The gauge's top has a sunk floor that needs a printed face. Positions are x, y from the gauge's axis.

The sunk area is a circle of 33 mm radius, cut off straight at x = 21. Its walls lean in slightly over their 2.5 mm depth and meet the floor in a 0.5 mm radius. Through the floor come a D-shaped connector shell, about 26 x 9.2 mm, centred at (-20, 0) with its length along y and its wide side toward +x, and two hexagonal posts, 4.75 mm across flats, at (-20, ±16.65).

A technician's screwdriver must reach a 3.5 mm hole at (17, -2). Two more such holes, at (17, 10) and (17, -14), lead to factory settings: they must be shut, and show if anyone has been in. The face is renewed at each calibration. First fitting alone takes 4,000 a year, in rooms up to 40 °C.

The face can be a self-adhesive film, but a film that also shut the two factory holes would not guard them. It would have to be pierced or peeled to reach them. Piercing shows, but peeling need not: polyester this thick does not tear, and both holes lie only 1.45 mm from the line of the film's straight edge, which could be lifted and pressed back. So the film has two notches, 7 mm wide, cut in from that edge and rounded about the two holes. In each notch a 6 mm dot of destructible vinyl, with the maker's mark, goes on the bare floor: it shuts the hole, stays in view whether the film is lifted or not, and breaks up when it is lifted itself. It grips the floor for 1.25 mm all round the hole, and has 0.5 mm to spare in the notch. A new dot goes on each time a factory setting has been changed. Polyester, 0.25 mm thick, takes print and is stiff enough to keep its narrow webs in shape while it is laid. It is cut flat with a steel-rule die, so the whole outline, notches included, costs one stroke.

The edge lies 0.8 mm inside the sunk area's outline. That keeps the film on the flat floor, off the leaning wall and the 0.5 mm radius, where it would lift.

Connector and posts share one opening: the D with 0.4 mm to spare along its long sides and about 0.33 mm at its ends, joined to a 6 mm wide slot that runs past both posts. The slot clears their corners by about 0.25 mm, and leaves a web of about 3 mm to the film's edge. Of the three holes, only the one at (17, -2) has a hole of its own size in the film; the other two lie in the notches.

The model, in OpenSCAD:

```openscad
// Top overlay.

$fn = 192;

ROOT_R = 0.5;
WELL_R = 33;
CHORD_X = 21;
ZERO_AT = [17, -2];
ZERO_D = 3.5;
FACTORY_AT = [[17, 10], [17, -14]];
NOTCH_W = 7;  // clears a 6 mm seal on the floor
FILM = 0.25;
FILM_MARGIN = 0.3;
PLUG_X = -20;
JACK_SPAN = 33.3;
SHELL_L = 26.1;
SHELL_W = 9.2;
PLUG_PLAY = 0.4;

// The outline of the D shell, its wide side toward +x.
module dee(grow) {
    l = SHELL_L + 0.9 + 2 * grow;
    w = SHELL_W + 2 * grow;
    slant = w / tan(80);
    r = 2.6 + grow;
    offset(r = r) offset(delta = -r)
        polygon([
            [w / 2, -l / 2],
            [w / 2, l / 2],
            [-w / 2, l / 2 - slant],
            [-w / 2, -l / 2 + slant]
        ]);
}

// The sunk area's outline, moved in by the inset.
module well(inset) {
    r = 1;
    offset(r = r)
        intersection() {
            circle(WELL_R - inset - r);
            translate([-WELL_R, -WELL_R])
                square([WELL_R + CHORD_X - inset - r, 2 * WELL_R]);
        }
}

module slot(span, d) {
    hull()
        for (y = [-span / 2, span / 2])
            translate([0, y]) circle(d = d);
}

linear_extrude(FILM)
    difference() {
        well(FILM_MARGIN + ROOT_R);
        translate([PLUG_X, 0]) {
            dee(PLUG_PLAY);
            slot(JACK_SPAN, 6);
        }
        translate(ZERO_AT) circle(d = ZERO_D);
        // Notches from the straight edge leave the factory holes to their seals.
        for (at = FACTORY_AT)
            translate(at) hull() {
                circle(d = NOTCH_W);
                translate([NOTCH_W, 0]) circle(d = NOTCH_W);
            }
    }
```
